Design what holds a bought controller board to a flat plywood panel. The datum is the board's corner, with x measured from its USB edge. The board is 68.6 × 53.3 mm and 1.6 mm thick.

- Solder legs stand 1.4 mm out of the underside:
  - rows at y = 2.5 (x 28 to 64) and y = 50.8 (x 18 to 64)
  - pin groups round (65, 28) and (19, 46)
  - power jack at (12, 7.6), (6, 7.6) and (9, 3)
  - USB socket at (4.1, 32.1) and (4.1, 44.1), with four pins round (7.8, 38.1)
- Two 3 mm pegs at (66, 7.6) and (66, 35.6) locate the board. They end 4.5 mm above the panel and should fill most of its thickness.
- Loads: a finger on the reset button at (7, 50), and 10 N down on the USB plug's end at x = -43.
- The board must come off by hand for replacement.
- Dry porch, 0 to 35 °C; 20 needed a year.

Foam sheet with adhesive on both faces holds the board without screws and can be peeled off. At 3 mm thick it keeps the 1.4 mm legs 1.6 mm clear of the panel, and the pegs still fill 1.5 mm of the board.

The outline stays inside the two rows of legs and stops at x = 62, short of the end pins and pegs. Corners are cut away at the jack and at the second pin group. One tongue runs out to y = 52.5, so there is support under the reset button.

The USB end takes the plug's load, so the foam continues under the socket. It has two 3.5 mm holes for the socket's legs and one of 6 mm for its four pins. About 2570 mm² remains, and 10 N at the plug's end presses the edge with roughly 0.04 MPa.

A laser cuts the outline and holes from sheet without a die, which suits 20 a year. The corners have a 1.5 mm radius.

CAD program (FreeCAD, mm):

```python
"""Board pad."""

import FreeCAD as App
import Part
from FreeCAD import Vector

PAD_T = 3
PAD_OUTLINE = [(0.5, 11), (14.5, 11), (14.5, 4.5), (62, 4.5), (62, 49), (23.5, 49), (23.5, 42.5), (13, 42.5), (13, 52.5), (0.5, 52.5)]
PAD_CORNER = 1.5
PAD_LEG_HOLE_D = 3.5
PAD_PIN_HOLE_D = 6
USB_AT = (-6.2, 38.1)
USB_PINS = [(x, y) for x in (13, 15) for y in (-1.25, 1.25)]
USB_LEGS = [(10.29, y) for y in (-6.02, 6.02)]

outline = Part.makePolygon([Vector(x, y, 0) for x, y in PAD_OUTLINE + PAD_OUTLINE[:1]])
pad = Part.Face(outline).extrude(Vector(0, 0, PAD_T))
pad = pad.makeFillet(PAD_CORNER, [e for e in pad.Edges if e.BoundBox.ZLength > PAD_T / 2])

usb = Vector(*USB_AT, 0)
holes = [Part.makeCylinder(PAD_LEG_HOLE_D / 2, PAD_T + 2, usb + Vector(x, y, -1)) for x, y in USB_LEGS]
pin_x = sum(x for x, _ in USB_PINS) / len(USB_PINS)
holes.append(Part.makeCylinder(PAD_PIN_HOLE_D / 2, PAD_T + 2, usb + Vector(pin_x, 0, -1)))
for hole in holes:
    pad = pad.cut(hole)

result = pad
Part.show(result)
```
